The hood of a cleanroom measuring tool stands on an open portal through which wafers are loaded, and this part stiffens each lower corner, where a 25 mm square post meets a 30 mm square sill, both S235 tube with 2 mm walls. Measured from the corner between the post's inner face and the sill's top, the post rises 289 mm, at one of the two corners a flat cable lies on the sill from 110 mm outward, and wafers pass 242 mm up. Someone leaning on the hood may push the two posts sideways at their tops with 150 N, which puts 75 × 0.289 = 22 N m on each corner; the frame's deck is 6 mm S235 plate, surfaces are wiped with alcohol, and 80 pieces a year are needed.

A post welded only at its foot works on the sill's 2 mm wall, so the corner needs a second line of support. A flat triangle gives it: 75 mm along the sill and 75 mm up the post. With the post taken as free at its top, the length that can bend drops from 289 to 214 mm, and its sway to about (214 / 289)³ = 41%. The legs end 35 mm short of the cable and far below the wafer.

Strength does not set the thickness. 22 N m over a 75 mm leg is about 290 N, little for 6 mm steel, so I cut it from the same plate as the deck. S235 welds to the tubes and is powder coated with them.

Both tips are cut off 3 mm wide, because a knife edge would burn away under the weld. The square corner has no notch, so the post's own weld must be left out where the gusset stands, and the gusset's welds then close the gap. Being flat, one piece fits either side when turned round.

CAD program (FreeCAD, mm):

```python
"""Portal gusset."""

import FreeCAD as App
import Part
from FreeCAD import Vector

GUSSET = 75
GUSSET_T = 6

corners = [(0, 0), (GUSSET, 0), (GUSSET, 3), (3, GUSSET), (0, GUSSET)]
points = [Vector(-GUSSET_T / 2, y, z) for y, z in corners]
outline = Part.Face(Part.makePolygon(points + points[:1]))
gusset = outline.extrude(Vector(GUSSET_T, 0, 0))

result = gusset
Part.show(result)
```
